A lawn tractor needs a dashboard round its steering column. The datum is the column's axis where it leaves the top face of a steel support plate; up is along the column, which leans 20° toward the driver. The column is 20 mm thick, and the steering wheel's hub begins 110 mm up. The plate has two M5 clearance holes, 35 mm forward and 140 mm to each side. Below, a tower 384 mm wide is to be covered down to 78 mm under the datum, where another cover begins. In front, the hood's rear edge arches over the dashboard; at the middle its underside is 120 mm forward and about 12 mm up.

The dashboard holds:
- a key switch and a pull switch, each for a 16.2 mm hole in a 3 mm panel, the key's with a flat 6.9 mm from its centre
- a throttle control for a 44 × 14 mm hole
- a 5 mm indicator lens
- a circuit board, 54 × 160 mm, with two screws 144 mm apart

It stands in rain and sun. 20,000 a year.

One moulding of UV-stabilised PP with 3 mm walls can be cover, switch panel and board holder together. It is an arched cowl about 440 mm wide that reaches 77 mm below the datum, 1 mm short of the next cover.

The switches sit on a flat panel 53 mm up, sunk as much as 17 mm below the cowl's crest, which shelters them. The panel is 3 mm thick to suit their snaps, and the key's hole has the flat that stops the switch from turning.

Round the column rises a tapered boot. Its 28 mm hole leaves the column 4 mm of air all round, and it ends 2 mm below the steering wheel, so little rain gets in.

Two wells lead the M5 screws down to the support plate, where only 3 mm of plastic is clamped. Two posts hold the board 23 mm below the panel's underside, out of the wet. Wells, posts and holes all run along the column, which is also the mould's pull.

The model, in FreeCAD:

```python
"""Dashboard. x is forward, y to the driver's left and z up along the column; the datum on the support plate's top face lies at z = 405."""

import FreeCAD as App
import Part
from FreeCAD import Vector
from math import radians, tan

SIDES = (-1, 1)  # right, left
SCREW_HOLE = 5.5
SKIN = 3  # wall of the mouldings
DASH_TOP = 405
PANEL_Z = 458
DASH_SKIRT = 328
WHEEL_Z = 515
COWL = [  # half sections, from the rider to the hood
    [(-115, 0, 318), (-111, 90, 318), (-89, 160, 318), (-57, 201, 318), (-26, 219, 318)],
    [(-104, 0, 400), (-99, 90, 398), (-74, 158, 390), (-43, 196, 371), (-14, 220, 318)],
    [(-75, 0, 461), (-71, 95, 456), (-48, 165, 430), (-23, 199, 397), (-2, 221, 318)],
    [(10, 0, 474), (10, 100, 467), (12, 170, 444), (16, 200, 400), (26, 221, 318)],
    [(84, 0, 470), (83, 100, 463), (78, 170, 442), (68, 200, 396), (60, 220, 318)],
    [(112, 0, 422), (110, 100, 418), (103, 168, 401), (94, 198, 370), (80, 219, 318)],
    [(127, 0, 318), (125, 100, 318), (118, 168, 318), (107, 200, 318), (92, 217, 318)]]
PANEL = [(-130, -108, 36), (66, -108, 36), (66, 108, 36), (-130, 108, 36)]  # the flat that is sunk into it for the switches
DASH_CUPS = [(35, s * 140) for s in SIDES]
KEY_AT, SWITCH_AT, BOARD_AT, KEY_FLAT = (-42, -82), (-42, 84), (66, 0), 6.8
THROTTLE_AT = (-42, 54)
THROTTLE_HOLE = (22, 7)
BOARD_HOLES = [(0, -72), (0, 72)]
BOARD_Z = 432
LED_AT = (14, 0)


def cone(x, y, z, d, length, tip):
    return Part.makeCone(d / 2, tip / 2, length, Vector(x, y, z))


def turned(corners):
    """A half section (r, z) revolved about z."""
    points = [Vector(r, 0, z) for r, z in corners]
    face = Part.Face(Part.makePolygon(points + points[:1]))
    return face.revolve(Vector(0, 0, 0), Vector(0, 0, 1), 360)


def marks(points):
    """The distance run at each point."""
    run = [0.0]
    for a, b in zip(points, points[1:]):
        run.append(run[-1] + (Vector(*b) - Vector(*a)).Length)
    return run


def skin(rows, creases, wall=0, ruled=False):
    """A smooth body through half sections, with creases along the rails named; with wall, the room inside it, which may be ruled between close sections."""
    n, foot, last = len(rows[0]) - 1, rows[0][-1][2], (5 if ruled else 3) * (len(rows) - 1)
    steps = marks([row[1] for row in rows])
    rails = []
    for k in range(n + 1):
        rail = Part.BSplineCurve()
        rail.interpolate(Points=[Vector(*row[k]) for row in rows], Parameters=steps)
        rails.append(rail)
    grid = [[rail.value(steps[-1] * i / last) for rail in rails] for i in range(last + 1)]
    grid = [[Vector(p.x, -p.y, p.z) for p in row[:0:-1]] + row for row in grid]

    def inward(i, k):
        p, along = grid[i][k], grid[min(i + 1, last)][k] - grid[max(i - 1, 0)][k]
        a, b = [along.cross(grid[i][j + 1] - grid[i][j]).normalize() for j in (max(k - 1, 0), min(k, 2 * n - 1))]
        q = p - (a + b) * (wall / (1 + a.dot(b)) if abs(k - n) in creases else wall / (a + b).Length)
        if abs(p.z - foot) < 0.01:  # the room runs past the foot
            q = Vector(q.x, q.y, foot - wall / 2)
        return q

    sections = [[inward(i, k) for k in range(2 * n + 1)] for i in range(last + 1)] if wall else grid
    ends = sorted({0, 2 * n, *(n + s * c for c in creases for s in SIDES)})
    wires = []
    for row in sections:
        edges = []
        for a, b in zip(ends, ends[1:]):
            curve = Part.BSplineCurve()
            curve.interpolate(row[a:b + 1])
            edges.append(curve.toShape())
        edges.append(Part.makeLine(row[-1], row[0]))
        wires.append(Part.Wire(edges))
    return Part.makeLoft(wires, True, ruled, False, 8)


def panel_recess(z, by):
    """The space over the panel, grown by some and widening upwards."""
    (x0, y0, r), (x1, y1, _) = PANEL[0], PANEL[2]
    depth, draft = 30, 20

    def outline(grow, height):
        centres = [(x1 - r, y1 - r), (x0 + r, y1 - r), (x0 + r, y0 + r), (x1 - r, y0 + r)]
        arcs = [
            Part.makeCircle(r + grow, Vector(x, y, height), Vector(0, 0, 1), 90 * i, 90 * i + 90)
            for i, (x, y) in enumerate(centres)
        ]
        edges = []
        for arc, following in zip(arcs, arcs[1:] + arcs[:1]):
            start = arc.valueAt(arc.LastParameter)
            end = following.valueAt(following.FirstParameter)
            edges += [arc, Part.makeLine(start, end)]
        return Part.Wire(edges)

    far = outline(by + depth * tan(radians(draft)), z + depth)
    return Part.makeLoft([outline(by, z), far], True, True)


def cup(x, y, z, depth, wall=0):
    """A well for a screw, whose floor lies on z."""
    return cone(x, y, z + SKIN - wall, 14 + 2 * wall, depth, 14 + 2 * wall + depth / 14)


def cowl(w):
    """An arched cowl that runs into the hood."""
    return skin(COWL, (2,), w, w > 0).cut(panel_recess(PANEL_Z - w, 0.1 + w * 0.7))


outer = cowl(0).cut(Part.makeBox(400, 600, DASH_SKIRT - 300, Vector(-200, -300, 300)))
outer = outer.fuse(
    turned([(13, PANEL_Z - 5), (46, PANEL_Z - 5), (40, WHEEL_Z - 5), (37, WHEEL_Z - 2), (13, WHEEL_Z - 2)])
)  # boot round the column
for x, y in DASH_CUPS:
    outer = outer.cut(cup(x, y, DASH_TOP, 60))

room = cowl(SKIN).fuse(
    turned([(0, PANEL_Z - 6), (43, PANEL_Z - 6), (37.3, WHEEL_Z - 7), (35.3, WHEEL_Z - 5), (14, WHEEL_Z - 5), (14, WHEEL_Z), (0, WHEEL_Z)])
)
for (x, y), d in ((SWITCH_AT, 16.2), ((BOARD_AT[0] - LED_AT[0], 0), 5)):
    room = room.fuse(Part.makeCylinder(d / 2, 8, Vector(x, y, PANEL_Z - 6)))
key = Part.makeCylinder(16.2 / 2, 8).cut(
    Part.makeBox(9, 18, 8, Vector(KEY_FLAT + 0.1, -9, 0))
)  # a flat keeps the key switch from turning
room = room.fuse(key.translated(Vector(*KEY_AT, PANEL_Z - 6)))
room = room.fuse(
    Part.makeBox(
        2 * THROTTLE_HOLE[0],
        2 * THROTTLE_HOLE[1],
        8,
        Vector(THROTTLE_AT[0] - THROTTLE_HOLE[0], THROTTLE_AT[1] - THROTTLE_HOLE[1], PANEL_Z - 6),
    )
)
for x, y in DASH_CUPS:
    room = room.cut(cup(x, y, DASH_TOP, 60, SKIN))
    room = room.fuse(Part.makeCylinder(SCREW_HOLE / 2, 6, Vector(x, y, DASH_TOP - 1)))
for x, y in BOARD_HOLES:
    post = cone(BOARD_AT[0] + x, y, BOARD_Z, 6, 45, 7).cut(cone(BOARD_AT[0] + x, y, BOARD_Z, 2.4, 21, 2))
    room = room.cut(post)

# A moulding: its outer form less the room that the core leaves.
result = outer.cut(room)
Part.show(result)
```
